- Job: carries two boxed models side by side in a clear display case, one on each side of a centre upright.
- Measure from the middle of the front edge: x to the side, y to the rear.
- Acrylic side walls at x = ±124.5 and an acrylic back panel at y = 66.5.
- The upright is 2 mm acrylic, within 0.1 mm, centred on x = 0 over the full depth. It has a slot 33.35 mm long and 2.15 mm wide, open to the front, which the shelf enters from the front.
- Each box is up to 110 wide and 60 mm deep and weighs 150 g. It may be pushed right back, and a fingertip must still get under its front edge.
- Sag under a box: 1 mm at most.
- Thickness: up to 2.1 mm, to enter the upright's slot.
- Five in each case, so 10,000 a year.

One piece spans both columns, so the upright carries it at mid-span and there is only one part to level in each row. It is 2 mm clear acrylic, 249 by 66.5 mm, laser cut and cemented at the sides, back and upright.

A slot from the rear, 33.35 mm long and 2.15 mm wide, crosses the upright's own slot. Together they exceed the depth by 0.2 mm, so the shelf seats on the back panel. Its mouth has 0.5 mm chamfers.

In the middle of each span the front edge has a round notch, 32 wide and 13 mm deep. A 60 mm box pushed right back starts 6.5 mm behind the edge, so 6.5 mm of its underside is open to a fingertip.

The notch leaves 53.5 mm of depth, so I = 35.7 mm⁴. With E = 3,000 MPa, 1.5 N spread over the 123.5 mm span sags 0.34 mm, without counting the back seam.

The model, in CadQuery:

```python
"""Shelf. Spans both columns, slotted from the rear for the divider, with a finger notch in each span."""

import cadquery as cq

WIDTH = 255
DEPTH = 79
WALL = 3  # sheet of the frame and the back
GRID = 2  # sheet of the shelves and the divider
INNER_W = WIDTH - 2 * WALL
FRAME_D = DEPTH - WALL
SETBACK = 9.5
CELL_W = (INNER_W - GRID) / 2
CELL_D = FRAME_D - SETBACK
SLOT_W = GRID + 0.15  # halving slots, close enough to draw in solvent cement
SLOT_L = CELL_D / 2 + 0.1  # past the middle, so that the shelves seat on the back
SLOT_LEAD = 0.5  # chamfer at the slots' mouths
SCOOP_W, SCOOP_D = 32, 13  # finger notch in the middle of each span
SCOOP_X = (CELL_W + GRID) / 2
FROM_EDGE = (True, False, False)

slot = (
    cq.Workplane("XY", origin=(0, CELL_D - SLOT_L, 0))
    .box(SLOT_W, SLOT_L, GRID, centered=FROM_EDGE)
)

radius = (SCOOP_W**2 / 4 + SCOOP_D**2) / (2 * SCOOP_D)
scoops = (
    cq.Workplane("XY")
    .pushPoints([(-SCOOP_X, SCOOP_D - radius), (SCOOP_X, SCOOP_D - radius)])
    .circle(radius)
    .extrude(GRID)
)

slot_mouth = cq.selectors.BoxSelector(
    (-SLOT_W, CELL_D - SLOT_LEAD, 0), (SLOT_W, CELL_D + SLOT_LEAD, GRID)
)

shelf = (
    cq.Workplane("XY")
    .box(INNER_W, CELL_D, GRID, centered=FROM_EDGE)
    .cut(slot)
    .edges("|Z")
    .edges(slot_mouth)
    .chamfer(SLOT_LEAD)
    .cut(scoops)
)

result = shelf
```
